Please design the upper chassis floor of a delivery robot, 2,000 a year, indoors. Datum: middle of its top face; x left, y rear, in mm.

- Walls below: M6 screws pass at (±83, ±45), and at (±83, ±162) and (±83, ±187) through the uprights' feet too.
- Side posts below: M4 screws pass at (±213, 15).
- Feet: M6 threads at (±22, ±176). Each foot brings 50 N m fore and aft, and 250 N down.
- Cover band: M4 threads at (±182, ±55).
- M3 threads: computer (±48, ±56); speakers (±192, ±14); scanner, from below, (±53, -178 ±18).
- Controller: M3 standoffs at (-135 ±30, ±30).
- Skirts, on upright faces at x ±150, y ±168, 24 down: 8.5 mm pegs in front, M4 threads behind.
- Panel socket 18 x 11 at (-140, 50).
- 20 mm cable grommets at (-30, -122), (-28, 84), (-56, 84).

The covers' inner radius is 237.

Almost everything bolts to this floor, so I want one flat piece whose holes can be moved cheaply. At 2,000 a year that is laser-cut and bent S235, powder-coated.

I choose 3.42 mm. M3 can then be tapped straight into the sheet with nearly seven threads, while M4 and M6 get pressed nuts. The feet's outer screws run through the deck into the walls, so most of the 50 N m passes through clamped metal and does not have to bend a free plate.

The disc has a radius of 230 mm, 7 mm inside the covers. Four tabs, 24 mm wide, are bent down from it to meet the skirts, with the disc notched beside each so that the bend does not tear. The front tabs have 9 mm holes, a quarter of a millimetre of play round each peg; the rear ones take pressed M4 nuts. Two rounded windows, 90 x 70 and 56 x 100 mm, take out about 0.3 kg.

CAD program (CadQuery, mm):

```python
"""Deck. Heights count from the ground, so its top face, the brief's datum, lies at z = 300."""

import cadquery as cq

PLATE_T = 3.42
CLEAR = {3: 3.4, 4: 4.5, 5: 5.5, 6: 6.6, 8: 9}  # clearance holes for metric screws
CLINCH_HOLE, STANDOFF_HOLE = {3: 4.2, 4: 5.4, 5: 6.4, 6: 8.75}, 4.2  # for self-clinching nuts and M3 standoffs
SIDES = (1, -1)


def four(x, y):
    """The corners of a centred rectangle."""
    return [(x, y), (-x, y), (-x, -y), (x, -y)]


BASE_R = 240
LIDAR_Y = -178
DOWEL_HOLE = 9
BAND_SCREWS = four(182, 55)  # M4, for the cover band
DECK_R = 230
DECK_TOP = 300
TAB_W, TAB_DROP = 24, 24  # tabs for the skirts, and their holes below the sheet's top
HIGH_TAB = (150, 168, DECK_TOP - TAB_DROP)
WALL_NUT_X = 83
WALL_MID_Y = 45
WALL_END_Y = (162, 187)
DECK_SCREWS = four(WALL_NUT_X, WALL_MID_Y)
FOOT_SCREWS = [(s * WALL_NUT_X, y) for s in SIDES for y in WALL_END_Y]  # through the deck into the walls
FOOT_DECK_SCREWS = [(s * 22, 176) for s in SIDES]
POST_Y = 15
POST_SCREW_X = 213
LIDAR_BRACKET_SCREWS = [(x, LIDAR_Y + y) for x, y in four(53, 18)]
SPEAKER_BRACKET_SCREWS = [(192, s * 14) for s in SIDES]
COMPUTER_SCREWS = four(48, 56)
CONTROL_AT = (-135, 0)
CONTROL_HOLES = four(30, 30)
GROMMET_HOLE = 20
SENSOR_WAY, COMPUTER_WAY, CONTROL_WAY = (-30, -122), (-28, 84), (-56, 84)
DECK_GROMMETS = [SENSOR_WAY, COMPUTER_WAY, CONTROL_WAY]
SKIRT_SOCKET_AT = (-140, 50)
SKIRT_SOCKET = (18, 11, 14)


def window(x, y, width, height):
    """A cutter for a rounded opening in the deck."""
    return cq.Workplane("XY", origin=(x, y, DECK_TOP)).box(width, height, 4 * PLATE_T).edges("|Z").fillet(15)


def skirt_tab(top, tab, d):
    """A tab bent down for a skirt, with a hole through it."""
    x, y, z = tab
    root = y - 2 * PLATE_T - 3
    bend_y, bend_z = y - 2 * PLATE_T, top - 2 * PLATE_T
    hole = cq.Workplane("XZ", origin=tab).circle(d / 2).extrude(PLATE_T)
    return (
        cq.Workplane("YZ", origin=(x, 0, 0))
        .moveTo(y, z - 8)
        .lineTo(y, bend_z)
        .tangentArcPoint((bend_y, top), relative=False)
        .lineTo(root - 1, top)
        .lineTo(root - 1, top - PLATE_T)
        .lineTo(bend_y, top - PLATE_T)
        .tangentArcPoint((y - PLATE_T, bend_z), relative=False)
        .lineTo(y - PLATE_T, z - 8)
        .close()
        .extrude(TAB_W / 2, both=True)
        .cut(hole)
    )


def skirt_notches(top, tab, outer_gap):
    """Cutters for the notches around the four tabs."""
    x, y, z = tab
    root = y - 2 * PLATE_T - 3
    return (
        cq.Workplane("XY", origin=(x - TAB_W / 2 - 4, root, top))
        .box(TAB_W + 4 + outer_gap, BASE_R - root, 4 * PLATE_T, centered=(False, False, True))
        .edges("|Z and <X and <Y")
        .fillet(1.5)
        .mirror("XZ", union=True)
        .mirror("YZ", union=True)
    )


def both_feet(places):
    return [(end * x, end * y) for end in SIDES for x, y in places]


def at_board(at, places):
    return [(at[0] + x, at[1] + y) for x, y in places]


deck = (
    cq.Workplane("XY", origin=(0, 0, DECK_TOP))
    .circle(DECK_R)
    .extrude(-PLATE_T)
    .cut(window(135, 0, 56, 100))
    .cut(window(0, 0, 90, 70))
    .cut(
        cq.Workplane("XY", origin=(*SKIRT_SOCKET_AT, DECK_TOP))
        .box(SKIRT_SOCKET[0] + 0.3, SKIRT_SOCKET[1] + 0.3, 4 * PLATE_T)
    )
    .cut(skirt_notches(DECK_TOP, HIGH_TAB, 40))
)

dowel_tab = skirt_tab(DECK_TOP, HIGH_TAB, DOWEL_HOLE).mirror("XZ")
nut_tab = skirt_tab(DECK_TOP, HIGH_TAB, CLINCH_HOLE[4])
for tab in (dowel_tab, nut_tab):
    deck = deck.union(tab).union(tab.mirror("YZ"))

result = (
    deck.pushPoints(DECK_SCREWS + both_feet(FOOT_SCREWS))
    .hole(CLEAR[6])
    .pushPoints(both_feet(FOOT_DECK_SCREWS))
    .hole(CLINCH_HOLE[6])
    .pushPoints(BAND_SCREWS)
    .hole(CLINCH_HOLE[4])
    .pushPoints(LIDAR_BRACKET_SCREWS + COMPUTER_SCREWS + both_feet(SPEAKER_BRACKET_SCREWS))
    .hole(3)
    .pushPoints([(s * POST_SCREW_X, POST_Y) for s in SIDES])
    .hole(CLEAR[4])
    .pushPoints(at_board(CONTROL_AT, CONTROL_HOLES))
    .hole(STANDOFF_HOLE)
    .pushPoints(DECK_GROMMETS)
    .hole(GROMMET_HOLE)
)
```
